A sideboard's sliding doors hang from wheels on a steel rod and are guided by a second rod below. This part holds a rod off the teak case and ends a door's travel. It is used eight times a product, 1,600 a year.

Sizes are from the rod's axis and the case's front face.

- The rod is 7.94 mm thick, its axis 30 mm in front of the case.
- Wheels run on top of the rod and stop short of this part.
- The door's hanger, a flat strip, arrives along the rod 37 to 39 mm in front of the case. It should meet a rubber cord, 8 mm thick and 30 mm long, level with the rod and standing 4 mm out of this part's side toward the hanger.
- Below the axis, 8.5 mm is free. In front, everything must stay within 45 mm of the case.
- Loads: 240 N down on the rod; a 4.9 kg door arriving at 0.4 m/s; 200 N along the rod.
- Indoors, in plain view; black.

One strip of steel can do all three jobs: hold the rod, stop the door and house the rubber. I cut it by laser from 2.66 mm S355 sheet, 35 mm wide, and bend it. It runs down the case, turns forward under the rod, and curls up and back toward it. The rod rests on the leg and is welded there.

The curl's inside radius is 4.1 mm, so the 8 mm cord glues into it, 38 mm from the case and in the hanger's path. The arriving door brings 0.4 J. The rubber takes the first of it, and the curl's square end a harder blow.

The leg's underside is 6.6 mm below the axis, and the curl reaches 44.8 mm from the case, both inside the limits.

Under 240 N the strip is stressed most where the bend meets the case, with 240 x 28.7/41.3 = 167 MPa, well below 355. One countersunk screw, 12 mm above the axis, takes 240 x 30/12 = 600 N. The finish is black powder coat.

The part in OpenSCAD (millimetres):

```openscad
// Stop bracket. Its curl stands in the path of a hanger's long leg, which meets it squarely; the wheel never reaches it.

$fn = 96;

SCREW_D = 4;
ROD_D = 7.938;
ROD_Y = -30;
STEEL_T = 2.66; // stock sheet
BEND_R = 4;
BRACKET_W = 35;
BRACKET_HOLE_D = 5;
BRACKET_TOP = 22; // from the rod's axis
BRACKET_HOLE_Z = 12;
CURL_R = 4.1;
CURL_ANGLE = 238; // the curl ends 0.4 mm short of the rod
CURL_Y = ROD_Y - ROD_D / 2 - CURL_R; // its middle lies just ahead of the rod

LEG_Z = -(ROD_D + STEEL_T) / 2; // middle of the leg that lies under the rod
LEG_TOP = LEG_Z + STEEL_T / 2;
LEG_BOTTOM = LEG_Z - STEEL_T / 2;

outer_r = CURL_R + STEEL_T;
eps = 0.01;

// Points on an arc, from one angle to another.
function arc(centre, radius, start, end) =
    let (steps = ceil(abs(end - start) * $fn / 360))
    [for (i = [0 : steps])
        let (a = start + (end - start) * i / steps)
        centre + radius * [cos(a), sin(a)]];

module profile() {
    bend = [-STEEL_T - BEND_R, LEG_TOP + BEND_R];
    curl = [CURL_Y, LEG_TOP + CURL_R];

    polygon(concat(
        [[0, BRACKET_TOP]],
        arc(bend, BEND_R + STEEL_T, 0, -90),
        arc(curl, outer_r, -90, -90 - CURL_ANGLE),
        arc(curl, CURL_R, -90 - CURL_ANGLE, -90),
        arc(bend, BEND_R, -90, 0),
        [[-STEEL_T, BRACKET_TOP]]
    ));
}

// A countersunk clearance hole.
module screw_hole() {
    translate([0, 0, -eps]) {
        cylinder(d = BRACKET_HOLE_D, h = STEEL_T + 2 * eps);
        cylinder(r1 = SCREW_D + eps, r2 = 0, h = SCREW_D + eps);
    }
}

difference() {
    rotate([90, 0, 90])
        linear_extrude(BRACKET_W, center = true)
            profile();

    translate([0, -STEEL_T, BRACKET_HOLE_Z])
        rotate([-90, 0, 0])
            screw_hole();
}
```
